Grease in a robot's strain wave gear must not creep along the hollow motor shaft to the brake and encoders. A lip seal on the shaft's nose stops it, and this part holds the seal on the slowly turning output.

Datum: the end face of the output's cable tube flange; heights count toward the motor.

- The flange is 40 mm in diameter and 8.5 mm thick.
- The shaft's nose, 22 mm in diameter, ends at height 1.5 and turns at up to 3,000 rpm. The gear's wave generator begins at height 8.
- Lip seal 22 x 28 x 4 mm.
- Eight M5 threads on a 15 mm radius open in the flange face; leave 1 mm for screw tips.
- Four 4 mm dowels on a 17 mm radius end 2 mm below the face and must not work out.
- The surrounding gear cup is 62 mm inside.
- 1,800 a year.

There is no room for screws between the flange's threads and its rim, so the carrier is a cap bonded over the flange. A 3 mm skirt with 0.025 mm of glue gap a side centres it, and the adhesive also closes that path to the grease.

It is turned from 6061 bar, 43 mm in diameter and 9.5 mm long. The seal sits in a 28 mm bore, 4 mm deep, against a 1.5 mm web. The rim ends at height 6.5, which leaves 1.5 mm to the wave generator. The web's 25 mm hole clears the spinning nose by 1.5 mm all round.

The underside does two jobs. Out to 17.8 mm radius it is relieved by 1 mm for the screw tips. Beyond that it lies flat on the flange and covers the outer 1.2 mm of each dowel hole, which shuts the dowels in.

CAD program (build123d, mm):

```python
"""Large seal carrier. The flange's end face, from which the brief counts heights, lies at z = -23.7; z runs toward the motor."""

from build123d import *

EDGE = 0.3  # lead-in on every turned edge
BOND = 0.025  # a side, for adhesive
SEAM_GAP = 1  # between two links
PITCH = {2: 0.4, 2.5: 0.45, 3: 0.5, 4: 0.7, 5: 0.8, 6: 1, 8: 1, 9: 0.5, 12: 1}  # M8, M9 and M12 are the fine threads of the sockets and the bit sleeve
BAND_WALL = 1
LIP_SKIM = 0.4
STAR_THICK = 1.5
DISC_SPRINGS = 3
LINING = 0.5
PRESSURE_WASHER = 0.8
SEAT_WALL = 1
NUT_PITCH = 0.5
CODE_HUB = (1.2, 1.5)
CODE_TRACK = 4.5
ENCODER_GAP = 2.9  # to the board: 2 under the reader chips, 1.1 under the tails of the small sockets and 0.8 under the large ones'
STANDOFF = 12
PIN_AXIS = 3
PIN_STROKE = 3
PLATE_SHOULDER = 1
SEAL_WEB = 0.8
CARRIER_SKIRT, CARRIER_WALL, CARRIER_GAP, CARRIER_RELIEF = 3, 1.5, 1.5, 1  # of the inner seal


class Seam:
    """Sizes of the socket and spigot between two links."""

    def __init__(self, **sizes):
        vars(self).update(sizes)
        self.band_r = self.branch_r - BAND_WALL
        self.spigot_r = self.socket_r - self.slip


class Joint(Seam):
    """Sizes of a joint module. z runs along its axis toward the cap, x along the side branch, from where the two cross."""

    def __init__(self, **sizes):
        super().__init__(**sizes)
        self.lip_r = self.r - LIP_SKIM
        self.next_face = -self.nose - SEAM_GAP
        self.flange_back = -self.nose + EDGE
        self.roller_top = self.roller_z + self.roller[2]
        self.spline_z = self.cup_z + self.cup_length
        self.spline_top = self.spline_z + self.spline_width
        self.case_r = self.spline_r + self.case_wall
        self.plate_r = self.spline_r + PLATE_SHOULDER
        self.seal_z = self.spline_top + 0.5
        self.front_z = self.seal_z + self.seal[2] + SEAL_WEB
        self.rear_top = self.rear_z + self.ball[2]
        self.carrier_top = self.spline_z - CARRIER_GAP
        self.shaft_end = self.carrier_top - self.inner_seal[2] - 1
        self.nut_top = self.cup_z + self.boss + self.nut
        self.star_z = self.plate_top + PIN_AXIS - STAR_THICK / 2
        self.washer_z = self.star_z - LINING - PRESSURE_WASHER
        self.slot_z = self.washer_z - 0.3
        self.spring_z = self.washer_z - DISC_SPRINGS * self.disc_spring[2]
        self.hub_z = self.star_z + STAR_THICK + LINING
        self.shaft_r = self.ball[0] / 2
        self.seat_r = self.shaft_r + SEAT_WALL
        self.cam_r = self.shaft_r - 0.5
        self.star_r = self.hub_r + PIN_STROKE
        self.solenoid_r = self.star_r + 2
        self.board_z = self.plate_top + STANDOFF
        self.encoder_top = self.board_z - ENCODER_GAP
        self.code_z = self.encoder_top - CODE_HUB[0]
        self.code_seat_r = self.tube_r - 0.3
        self.disc_r = self.code_r + 1 + CODE_TRACK
        self.tube_top = self.encoder_top + CODE_HUB[1]
        self.shaft_top = self.code_z - 0.5
        self.thread_z = self.hub_z - 2 * NUT_PITCH
        self.lead_r = (self.gap_r + self.spline_r) / 2 - 1


LARGE = Joint(
    name="Large", rated=67, peak=150, r=58, nose=62, branch_r=57.2, branch=73, blend=4,
    seam=41, slant=19.5, top=66, tilt=18, crown=14, cap_wall=2.5, bead=0.65,
    bore_r=54, ledge_z=-38, ledge=9, way_r=50.5,  # inside of the casting
    socket_r=52.5, socket=10.5, slip=0.045, rim_r=43.5, seam_screw=(4, 12), seam_n=12,  # seam to the next link
    roller=(60, 90, 13), rollers=(74.2, 4.9), roller_z=-53.5, clamp=3.5, clamp_r=50, clamp_screw=(4, 25), clamp_n=12,  # output bearing
    web_z=-69, output_r=15, output_screw=(5, 45), output_n=8, nut=8.5, dowel=(4, 30), dowel_r=17,  # output
    cup_z=-37.5, cup_length=21.8, cup_r=31.6, boss_r=20, boss=5.3, boss_bore_r=10,  # size 25 strain wave set
    spline_r=42.5, spline_width=10, spline_pitch_r=37.5, spline_screw=(4, 20), spline_n=12, web=3.5, case_wall=3.5,
    ball=(25, 37, 7), ball_split=28.8, rear_z=24.5, seal=(25, 32, 4), inner_seal=(22, 28, 4), cam_press=0.022,  # motor shaft
    wave_spring=(36.6, 32, 0.4), wave_free=3.2, wave_fitted=1.5, preload=80,  # behind its rear bearing
    stack_z=10, stack=13, winding=5.5, stator_rim=2.2, gap_r=31.5, rotor_bore_r=25.5,  # motor
    tube_r=9.5, tube_bore_r=8, shaft_bore_r=10,  # cable tube
    hub_r=18, disc_spring=(0.55, 1.2, 0.67), brake_force=175, code_r=14.5, code_press=0.015,  # brake (each spring's thickness, free and fitted height) and encoders
    grip_r=7, power_at=(0.5, -1), bus_at=(-2.5, 2.5), power_bore=2.3, tie_angle=8, tie_z=26,  # wire grip and tie mounts
    plate_z=29.2, plate_top=35.7, lead_hole=10, standoff_r=36, board_r=41, notch_r=34)


def broken(points, edge=EDGE):
    """An anticlockwise (r, z) outline with a lead-in on each square outside corner; a third number gives that corner's own."""
    out = []
    for before, corner, after in zip(points[-1:] + points, points, points[1:] + points[:1]):
        here = Vector(corner[:2])
        back, on = Vector(before[:2]) - here, Vector(after[:2]) - here
        size = min(corner[2] if len(corner) > 2 else edge, 0.4 * back.length, 0.4 * on.length)
        if corner[0] > 0 and size > 0.05 and on.normalized().cross(back.normalized()).Z > 0.99:
            out += [here + back.normalized() * size, here + on.normalized() * size]
        else:
            out.append(here)
    return [(round(p.X, 4), round(p.Y, 4)) for p in out]


def half_section(outline):
    return Face(Wire.make_polygon([(r, 0, z) for r, z in outline]))


def drill(*patterns):
    """Cuts hole patterns into the part that is being built."""
    for holes in patterns:
        r = holes.d / 2
        wall = [(r, -holes.depth)]
        if 0 < holes.thread < holes.depth:
            core = r - PITCH[holes.d] / 2
            wall = [(core, -holes.depth), (core, -holes.thread), (r, -holes.thread)]
        if holes.sink:
            wall += [(r, r - holes.sink / 2), (holes.sink / 2 + 0.95, 0.95)]
        if holes.counter:
            wall += [(r, -holes.counter[1]), (holes.counter[0] / 2, -holes.counter[1])]
        cutter = Solid.revolve(half_section([(0, -holes.depth - holes.point), *wall, (wall[-1][0], 1), (0, 1)]), 360, Axis.Z)
        add([place * cutter for place in holes.places], mode=Mode.SUBTRACT)


def turned(outline, *patterns):
    with BuildPart() as piece:
        revolve(half_section(outline), Axis.Z)
        drill(*patterns)
    return piece.part


def seal_carrier_outline(j):
    """Bonded over the cable tube's flange, it holds the inner seal on the motor shaft's nose: the grease stays in the cup, away from brake and encoders."""
    skirt, low, seat, floor = j.boss_r + BOND, j.nut_top - CARRIER_SKIRT, j.inner_seal[1] / 2, j.carrier_top - j.inner_seal[2]
    tips, relief = j.output_r + j.output_screw[0] / 2 + 0.3, j.nut_top + CARRIER_RELIEF  # room for the tips of the output screws; the rim shuts the dowels in
    return broken([(skirt, low), (j.boss_r + CARRIER_WALL, low), (j.boss_r + CARRIER_WALL, j.carrier_top), (seat, j.carrier_top), (seat, floor),
                   (seat - CARRIER_WALL, floor), (seat - CARRIER_WALL, relief), (tips, relief), (tips, j.nut_top, 0.1), (skirt, j.nut_top)])


j = LARGE

result = turned(seal_carrier_outline(j))
```
